- Houses the plug connections at the back of a welding robot's base, safe from spatter and dust.
- Datum: centre of the box's back, x across, y up.
- Base behind: flat aluminium face with M6 threads at x ±84, y ±34, and a cable window from x −66 to 66, y −40 to 32. A 0.8 mm gasket lies between.
- Lid in front: 220 × 116 mm, with 4.5 mm holes at x ±103, y ±51 and a sponge gasket squeezed to 1.3 mm.
- The lid carries sockets and a circuit board, whose bare face lies 12 mm behind it. Wires up to 185 mm long fold up behind them, so the lid can stand 85 mm off while it is plugged.
- An M6 ring terminal must earth the box.
- The pedestal's plate lies 68 mm below the datum.
- Output: 400 a year.

A deep closed box with two sealing faces suits a sand casting in A356, milled on back and rim. At 400 a year a die-casting tool would not pay.

The box is 220 × 116 mm to match the lid and 93 mm deep. That leaves about 73 mm behind the board for its plugs and the folded wires. Walls are about 6 mm. Outside and hollow both narrow toward the back, by 1.2° and 1.5°, so the pattern draws from the open side.

The hollow's corners have 20 mm radii. They leave enough metal for the four M4 lid threads without separate bosses. The cast floor is 9.5 mm thick and is spot-faced to 8 mm under the four M6 screws. A tapped M6 hole in its own milled spot takes the earth terminal on bare metal.

The part in CadQuery (millimetres):

```python
"""Connector box."""

import math
import cadquery as cq

DRAFT = 1.5
PITCH = {4: 0.7}
CLEAR = {6: 6.6}
BOX_WIDE = 220
BOX_HIGH = 116
BOX_DEEP = 93
BOX_WALL = 6
BOX_WINDOW = (-66, 66, -40, 32, 14)


def tand(a):
    return math.tan(math.radians(a))


def oblong(long, wide, r):
    return cq.Sketch().rect(long, wide).vertices().fillet(r)


def facing_down(x, y, z):
    return cq.Workplane(cq.Plane(origin=(x, y, z), xDir=(1, 0, 0), normal=(0, 0, -1)))


BOX_CORNERS = [(x * (BOX_WIDE / 2 - 26), z * (BOX_HIGH / 2 - 24)) for x in (-1, 1) for z in (-1, 1)]
BOX_FLOOR = 8
LID_SCREWS = [(x * (BOX_WIDE / 2 - 7), y * (BOX_HIGH / 2 - 7)) for x in (-1, 1) for y in (-1, 1)]

# The drafted skin, with its back and rim machined flat
skin = (
    facing_down(0, 0, BOX_DEEP + 2)
    .placeSketch(oblong(BOX_WIDE, BOX_HIGH, 6))
    .extrude(BOX_DEEP + 4, taper=1.2)
    .intersect(cq.Workplane("XY").box(BOX_WIDE + 30, BOX_HIGH + 30, BOX_DEEP, centered=(True, True, False)))
)

# The room inside and the window in its floor
room = (
    facing_down(0, 0, BOX_DEEP + 2)
    .placeSketch(oblong(BOX_WIDE - 2 * BOX_WALL, BOX_HIGH - 2 * BOX_WALL, 20))
    .extrude(BOX_DEEP + 0.5 - BOX_FLOOR, taper=DRAFT)
    .faces("<Z")
    .edges()
    .fillet(5)
)
u0, u1, v0, v1, r = BOX_WINDOW
window = (
    facing_down((u0 + u1) / 2, (v0 + v1) / 2, BOX_FLOOR + 2)
    .placeSketch(oblong(u1 - u0, v1 - v0, r))
    .extrude(BOX_FLOOR + 4, taper=2)
)

# A tapped M4 hole, 10 deep, with its core drill's point
core = (4 - PITCH[4]) / 2
end = 10 + 3 * PITCH[4]
lid_hole = (
    cq.Workplane("XZ")
    .polyline([(0, 0), (2, 0), (2, -10), (core, -10), (core, -end), (0, -end - core * tand(20))])
    .close()
    .revolve(360, (0, 0, 0), (0, 1, 0))
    .val()
)

result = (
    skin.cut(room)
    .cut(window)
    # screws and earth, spotfaced to the floor
    .copyWorkplane(cq.Workplane("XY", origin=(0, 0, BOX_FLOOR + 3)))
    .pushPoints(BOX_CORNERS)
    .cboreHole(CLEAR[6], 14, 3)
    .pushPoints([(-82, 0)])
    .cboreHole(6, 16, 3)
    # lid
    .copyWorkplane(cq.Workplane("XY", origin=(0, 0, BOX_DEEP)))
    .pushPoints(LID_SCREWS)
    .eachpoint(lambda loc: lid_hole.moved(loc), combine="cut")
)
```
